This part joins a rear tyre of a robotic mower to its hub motor, whose turning case is 80 mm across and 52 mm long and has six M5 threads on a 60 mm circle, and one in the centre, in its outer end. Measured outward from the inner end of that case, the tyre, with a bore of 154 mm, is bonded on from 7 to 69 mm, and a wheel cover 146 mm across, held by the centre thread, closes the outside from 64.5 mm on; its 22 mm boss bears on this part at 56 mm. The wheel carries up to about 90 N and 10 N·m in mud and rain; 40 are needed a year.

Forty a year don't pay for a mould, and sintered PA12 takes ribs and thin walls at no extra work.

The motor can only be bolted at its outer end, so a 4 mm web lies there, with clearance holes for six M5 screws and the cover's screw. At 10 N·m each screw carries 10 / (6 × 0.03) = 56 N. The tyre's seat is a ring 3.5 mm thick, which runs 45 mm inboard of that web and would flex if left free. Ten ribs, 2.5 mm thick, tie it to a collar round the motor. The collar's 80.8 mm bore leaves 0.4 mm all round, so the case slides in.

All pockets between the ribs open inboard, so loose powder falls out after printing. On the outside the ring's 147 mm bore takes the cover with 0.5 mm of play all round.

The model, in CadQuery:

```python
"""Rear rim."""

import cadquery as cq

HUB_D = 80
HUB_LENGTH = 52
HUB_CIRCLE = 60
TYRE_BORE = 154
TYRE_FROM = 7
TYRE_TO = 69
CLEAR = {2: 2.4, 2.5: 2.9, 3: 3.4, 4: 4.5, 5: 5.5, 6: 6.6}


def ring(bore, outside, start, end):
    return (
        cq.Workplane("XY", origin=(0, 0, start))
        .circle(outside / 2)
        .circle(bore / 2)
        .extrude(end - start)
    )


def hub_web():
    """The web that bolts to the hub motor"""
    return (
        cq.Workplane("XY", origin=(0, 0, HUB_LENGTH))
        .circle((HUB_D + 4) / 2)
        .circle(CLEAR[5] / 2)
        .polarArray(HUB_CIRCLE / 2, 0, 360, 6)
        .circle(CLEAR[5] / 2)
        .extrude(4)
    )


ribs = (
    cq.Workplane("XY", origin=(0, 0, TYRE_FROM + 8))
    .polarArray((HUB_D + TYRE_BORE) / 4, 0, 360, 10)
    .rect((TYRE_BORE - HUB_D) / 2 - 4, 2.5)
    .extrude(HUB_LENGTH - TYRE_FROM - 8)
)

result = (
    ring(TYRE_BORE - 7, TYRE_BORE, TYRE_FROM, TYRE_TO)
    .union(ring(HUB_D + 0.8, TYRE_BORE - 2, HUB_LENGTH, HUB_LENGTH + 4))
    .union(ring(HUB_D + 0.8, HUB_D + 7, TYRE_FROM + 8, HUB_LENGTH))
    .union(ribs)
    .union(hub_web())
)
```
